On an industrial arm's elbow a servo motor and its plugs stand out of a casting and need protection from knocks, dust and splashes. Seen along the motor's axis, x ahead and z up from that axis, the opening in the casting runs from x −72 to 106 and z −76 to 72.5. Its lower corners are rounded to 70 mm at the rear and 66 mm ahead, its upper ones to 8 mm. The motor is 100 mm across and ends 106 mm above the seat face; its leads reach out to x 100. Four M4 threads in the seat stand at (22, −92), (48, −92), (−40, 86) and (84, 86). The cover comes off for service and must survive repeated tightening. It is yellow, sees 0 to 45 °C, and 1,000 are made each year.

The cover carries nothing but knocks, so I mould it in ABS coloured through: a scratch does not show as it would in paint. The shell is 3 mm thick throughout its sides.

It is 194 × 162 mm at the rim, which leaves its inner wall outside the opening all round. At 115 mm deep, with its rim 1 mm off the seat, it clears the motor's end by 7 mm. The sides lean in 2 mm over the first 95 mm, so it leaves the mould, and then round over into the crown. Large corner radii below, 74 and 78 mm, shed blows.

Four ears, 4 mm thick, carry the screws outside the shell. ABS creeps under a screw head, so each ear has a 5.6 mm hole for a flanged steel sleeve that takes the clamping force.

Between its screws a moulding of this size won't lie flat enough on the bare casting to keep out dust and splashes. So the rim and the ears stop 1 mm above the seat, and a strip of self-adhesive closed-cell foam, 3 mm wide and 2 mm thick, runs all round the rim and is pressed to that 1 mm. The sleeves are 5 mm long and stand on the casting, so they set the gap however often the screws are tightened. Under their 0.5 mm flanges the M4 × 12 screws still reach 6.5 mm into their threads.

The casting must change too, and I ask its designer for this. Round the lower rear corner its seat face ends almost at the rim's inner edge, and the face beyond lies 1 mm lower, where the strip would barely touch: that face must be raised by 1 mm, level with the seat. The 48 mm wide slot by which the cable conduit enters the casting also leads to the motor, and needs a rubber closure round the conduit. So do two lead bushes, whose leads don't fill their 19 mm bores, and three open M6 threads: the bushes need inserts that fit round each lead, and the threads need screws. Until all this is done, dust and splashes can still reach the motor through the casting.

The model, in CadQuery, shows the cover without its strip and sleeves:

```python
"""J3 cover. The motor's axis is the y axis; the seat face lies at y = 46, the rim at y = 47 and the crown's outside at y = 162."""

import math
import cadquery as cq

DRAFT = 1.5


def outline(y, corners, by=0):
    """The rounded rectangle at height y, drawn in all round: a wall, or draft."""
    (x0, z1, _), (_, z0, _), (x1, _, _), _ = corners
    x0, x1, z0, z1 = x0 + by, x1 - by, z0 + by, z1 - by
    a, b, c, d = [max(radius - by, 0.5) for _, _, radius in corners]
    k = 1 - math.sqrt(0.5)
    return (
        cq.Workplane("XZ", origin=(0, y, 0))
        .moveTo(x0 + a, z1)
        .threePointArc((x0 + k * a, z1 - k * a), (x0, z1 - a))
        .lineTo(x0, z0 + b)
        .threePointArc((x0 + k * b, z0 + k * b), (x0 + b, z0))
        .lineTo(x1 - c, z0)
        .threePointArc((x1 - k * c, z0 + k * c), (x1, z0 + c))
        .lineTo(x1, z1 - d)
        .threePointArc((x1 - k * d, z1 - k * d), (x1 - d, z1))
        .close()
        .val()
    )


def stack(levels, corners):
    """A loft through (height, inset) levels."""
    return cq.Workplane(obj=cq.Solid.makeLoft([outline(y, corners, by) for y, by in levels], True))


J3_COVER_SEAT, COVER_GAP = 46, 1  # a foam strip on the rim, 3 wide and 2 thick, is pressed to the gap; the sleeves bridge it
J3_COVER_RIM = J3_COVER_SEAT + COVER_GAP
J3_COVER, J3_COVER_END, COVER_WALL = [(-80, 78, 16), (-80, -84, 78), (114, -84, 74), (114, 78, 16)], 162, 3
J3_COVER_BOLTS = [(22, -92), (48, -92), (-40, 86), (84, 86)]
EAR = 4
COVER_LIMITER = (4.5, 5.6, 7)  # bore, outside and flange of the steel sleeve in each ear


def j3_cover_body(wall=0):
    rows = [
        (J3_COVER_RIM - wall, 0),
        (J3_COVER_END - 20, 2),
        (J3_COVER_END - 11, 4),
        (J3_COVER_END - 5 - wall / 2, 7),
        (J3_COVER_END - 1.5 - wall, 11),
        (J3_COVER_END - wall, 15),
    ]
    return stack([(y, by + wall * (1 if by < 7 else 0.7 if by < 11 else 0.3)) for y, by in rows], J3_COVER)


def ear(x, z):
    z -= math.copysign(2.5, z)
    corners = [(x - 7, z + 8.5, 5), (x - 7, z - 8.5, 5), (x + 7, z - 8.5, 5), (x + 7, z + 8.5, 5)]
    return stack([(J3_COVER_RIM, 0), (J3_COVER_RIM + EAR, EAR * math.tan(math.radians(DRAFT)))], corners)


part = j3_cover_body()
for x, z in J3_COVER_BOLTS:
    part = part.union(ear(x, z))

part = part.cut(j3_cover_body(COVER_WALL))

limiter_holes = (
    cq.Workplane("XZ", origin=(0, J3_COVER_SEAT, 0))
    .pushPoints(J3_COVER_BOLTS)
    .circle(COVER_LIMITER[1] / 2)
    .extrude(-(EAR + COVER_GAP))
)

result = part.cut(limiter_holes)
```
